Job: carry the long hand of a dial indicator, turned by one wheel and turning another. It makes 10.5 turns over a full stroke, in both directions. Datum: the front face of the rear bearing bridge, front positive.

- Bearings: 0.8 mm holes, 0.7 mm long, from −0.7 to 0 in the bridge and from 4.0 to 4.7 in the plate. Oiled brass.
- Wheels: module 0.3, 25°, shifted −0.4, both at 2.3 to 3.3. One has 66 teeth at 10.95 mm centre distance, the other 70 teeth at 11.55 mm.
- Dial: 2 mm hole, front face at 6.1.
- Hand's hub: straight 0.7 mm bore, from 8.15 to 9.55. It must come off and go back on.

Pushing the hand on takes 45 N. If the spindle is slammed, the hand's inertia puts about 7 N mm on the hub. 20,000 a year.

The two centre distances leave room for 7 teeth. So few would be undercut at 25°, where the limit is about 11, so the profile is shifted out by 0.4; the wheels' −0.4 keeps the distances.

Teeth and arbor are one piece of O1 tool steel: turned, hobbed, hardened, then ground on the pivots and the taper. The 1.5 mm body stays just below the 1.59 mm root, so the hob can run out. The teeth are 2.3 mm long and overlap the wheels at both sides.

Pivots are 0.792 mm, for 0.008 mm of play, with 0.1 mm of end shake at each shoulder. The rear shoulder takes the hand's push on about 1.3 mm², some 36 MPa on the brass.

The hand sits on a 1:50 taper, from 0.717 down to 0.682 mm. The hub's bore grips over its last 0.5 mm, and the hand can be lifted and reset. At 7 N mm the shear there is about 100 MPa.

The model, in FreeCAD:

```python
"""Centre pinion. The front face of the rear bearing bridge, the brief's datum, lies at z = 3.5; front is +z."""

import FreeCAD as App
import Part
from FreeCAD import Vector
from math import acos, cos, degrees, pi, radians, sin, tan

FINE_PLAY = 0.008                                         # least play of the oiled pivots
MODULE, PRESSURE, BACKLASH = 0.3, 25, 0.03
CENTRE_TEETH = 7
SHIFT, ADDENDUM = 0.4, 0.8                                # pinions are shifted out and topped, wheels shifted in
CENTRE_FACE = (4.8, 7.1)
PIVOT_HOLE = 0.8
END_SHAKE = 0.1
HAND_HOLE, HAND_GRIP, HAND_TAPER = 0.7, 0.01, 1 / 50      # a hub grips its taper over the last 0.5 mm, and can be lifted and reset
CENTRE_ARBOR_D = 1.5
PLATE_T = 1.5
PLATE_FRONT = 9
PLATE_Z = PLATE_FRONT - PLATE_T
SHORT_PILLAR = 4
BRIDGE_T = 1
CENTRE_BRIDGE_Z = PLATE_Z - SHORT_PILLAR
HAND_T = 0.25
RIVET_H = 0.35
HUB_H = 0.8
HAND_Z = 12


def polar(r, angle):
    return Vector(r * cos(radians(angle)), r * sin(radians(angle)), 0)


def rod(d, start, end):
    """A round between two heights."""
    return Part.makeCylinder(d / 2, end - start, Vector(0, 0, start))


def tip_diameter(teeth, shift):
    return MODULE * (teeth + 2 * shift + 2 * (ADDENDUM if shift > 0 else 1))


def gear(teeth, shift, start, end):
    """An involute gear between two heights, with a tooth on +x."""
    pressure = radians(PRESSURE)
    base, tip = MODULE * teeth / 2 * cos(pressure), tip_diameter(teeth, shift) / 2
    root = MODULE * (teeth / 2 + shift - 1.25)
    middle = (base + tip) / 2
    pitch = 360 / teeth

    def flank(r):
        """Half the angle that a tooth takes up at this radius."""
        roll = acos(base / r)
        half = (pi / 2 + 2 * shift * tan(pressure) - BACKLASH / MODULE) / teeth
        return degrees(half + tan(pressure) - pressure - tan(roll) + roll)

    outline = []
    for i in range(teeth):
        a = i * pitch
        outline += [
            Part.LineSegment(polar(root, a - flank(base)), polar(base, a - flank(base))),
            Part.Arc(polar(base, a - flank(base)), polar(middle, a - flank(middle)), polar(tip, a - flank(tip))),
            Part.Arc(polar(tip, a - flank(tip)), polar(tip, a), polar(tip, a + flank(tip))),
            Part.Arc(polar(tip, a + flank(tip)), polar(middle, a + flank(middle)), polar(base, a + flank(base))),
            Part.LineSegment(polar(base, a + flank(base)), polar(root, a + flank(base))),
            Part.Arc(polar(root, a + flank(base)), polar(root, a + pitch / 2), polar(root, a + pitch - flank(base))),
        ]
    face = Part.Face(Part.Wire([curve.toShape() for curve in outline]))
    face.translate(Vector(0, 0, start))
    return face.extrude(Vector(0, 0, end - start))


def pivots(bridge, front):
    d = PIVOT_HOLE - FINE_PLAY
    return [(d, bridge - BRIDGE_T, bridge + END_SHAKE), (d, PLATE_Z - END_SHAKE, front)]


def hand_taper(z):
    """The two ends, as (radius, height), of the seat for the hand at this height."""
    return [((HAND_HOLE + HAND_GRIP - HAND_TAPER * (h + RIVET_H)) / 2, z + h) for h in (-2 * RIVET_H, HAND_T + HUB_H)]


def hand_seat(z):
    (r, foot), (tip, top) = hand_taper(z)
    return Part.makeCone(r, tip, top - foot, Vector(0, 0, foot))


CENTRE_ARBOR = pivots(CENTRE_BRIDGE_Z, HAND_Z - 2 * RIVET_H) + [(CENTRE_ARBOR_D, CENTRE_BRIDGE_Z + END_SHAKE, PLATE_Z - END_SHAKE)]

result = gear(CENTRE_TEETH, SHIFT, *CENTRE_FACE)
for step in reversed(CENTRE_ARBOR):
    result = result.fuse(rod(*step))
result = result.fuse(hand_seat(HAND_Z)).removeSplitter()
Part.show(result)
```
